A waiter robot's cone-shaped skirt is lowered over a steel mast and must end up centred at its narrow top, even when a guest leans on it with 150 N. This part does that at 748 mm above the floor, where it also ties the mast's four uprights together: they are 20 mm square tubes with 2.5 mm corners, centred at ±40 mm crosswise and at 5.9 and 66.1 mm ahead of the skirt's axis. Two mm higher the skirt's inner radius is 114.1 mm, narrowing upward, and a cable loom climbs through a grommet (hole 30 mm) 49 mm ahead of the axis; 200 robots a year each take one.

The skirt comes down from above and narrows upward, so a flat disc of the right size centres it by itself. I make it 113.5 mm in radius, which leaves 0.6 mm all round: enough to lower the skirt freely, and little enough that it can't rattle far.

It is laser-cut from 2 mm S235 and welded to the uprights, then painted with the mast. The 150 N push acts in the plane of the sheet, where 2 mm is ample.

Four square openings, 20.3 mm with the tubes' own corner radius, let the plate slide down the uprights and hold them in position for welding. The loom's hole is 30 mm, for its grommet. Behind the mast is a slot of 130 × 56 mm.

CAD program (CadQuery, mm):

```python
"""Waist plate. Ties the uprights together and centres the top of the skirt.

Its underside is z = 0, which lies 748 above the floor. The z axis is the skirt's axis, and ahead is -y.
"""

import math
import cadquery as cq

SIDES = (1, -1)  # left, right
BELL_Z = 130
BELL_R = 280
SKIRT_TOP_Z, SKIRT_TOP_R, SKIRT_WALL = 780, 110, 3.6
CONE_LEAN = math.atan2(BELL_R - SKIRT_TOP_R, SKIRT_TOP_Z - BELL_Z)
BODY_Y = -36
GROMMET_HOLE = 30
MAST_X = 40
MAST_Y = 30.1
MAST_TUBE = 20
MAST_CORNER = 2.5
WAIST_PLATE_Z = 748
PLATE_T = 2
LOOM_Y = -49


def grid(sizes, x=0, y=0):
    """The four corners of a hole pattern."""
    return [(x + i * sizes[0] / 2, y + k * sizes[1] / 2) for i in SIDES for k in SIDES]


def cone_r(z):
    return BELL_R - (z - BELL_Z) * math.tan(CONE_LEAN)


masts = (
    cq.Workplane("XY")
    .pushPoints(grid((2 * MAST_X, 2 * MAST_Y), 0, BODY_Y))
    .rect(MAST_TUBE + 0.3, MAST_TUBE + 0.3)
    .extrude(PLATE_T)
    .edges("|Z")
    .fillet(MAST_CORNER)
)

plate = (
    cq.Workplane("XY")
    .circle(cone_r(WAIST_PLATE_Z + PLATE_T) - SKIRT_WALL / math.cos(CONE_LEAN) - 0.6)
    .moveTo(0, LOOM_Y)
    .circle(GROMMET_HOLE / 2)
    .moveTo(0, 56)
    .slot2D(130, 56)
    .extrude(PLATE_T)
    .cut(masts)
)

result = plate
```
